The top of our gantry column is wider than the column itself, and the overhang needs bracing on the front and rear faces. Seen from the front, with the column's centre line as datum, the column offers two vertical plate edges to weld to, from 183.5 to 193 mm on each side. Between them the face is recessed. Above lies a horizontal bar, 586 mm long and standing 15.9 mm out from the column's face. Its underside is where your part ends. The beam's seats press down through the bar at 278 mm either side of the centre, with up to 20 kN a side. The column's face below is free. One hundred a year, indoors.

Each overhang is a short bracket: 20 kN acting 278 − 193 = 85 mm outside the column gives 1.7 kN m. One flat plate across the whole face braces both sides and ties the two column edges together.

In 9.53 mm S355, 140 mm deep, the stress at the column's edge is 1.7×10⁶ / (9.53 × 140² / 6) = 55 MPa, without counting the bar above. The plate is thinner than the bar, which leaves a 6 mm ledge for the weld beneath it.

The top is 580 mm wide, 3 mm short of the bar at each end. The sides drop straight for 24 mm and then slope in to 478 mm at the bottom, since the moment fades toward the load. Laser cutting gives the outline in one step with no tooling.

The part in CadQuery (millimetres):

```python
"""Head cheek."""

import cadquery as cq

THREE_EIGHTHS = 9.53
EDGE_BREAK = 0.3  # on cut edges within reach, where the piece is too large or too limp for the tumbler
CHEEK_TOP_W, CHEEK_LOW_W, CHEEK_KNEE, CHEEK_H = 580, 478, 24, 140


def mirrored(half):
    return half + [(-x, y) for x, y in half[::-1]]


corners = mirrored([(CHEEK_LOW_W / 2, -CHEEK_H), (CHEEK_TOP_W / 2, -CHEEK_KNEE), (CHEEK_TOP_W / 2, 0)])
thickness = THREE_EIGHTHS

result = (
    cq.Workplane("XY")
    .polyline(corners)
    .close()
    .extrude(thickness)
    .edges("|Z")
    .edges("<Y")
    .fillet(3)
    .faces("|Z")
    .edges()
    .chamfer(EDGE_BREAK)
)
```
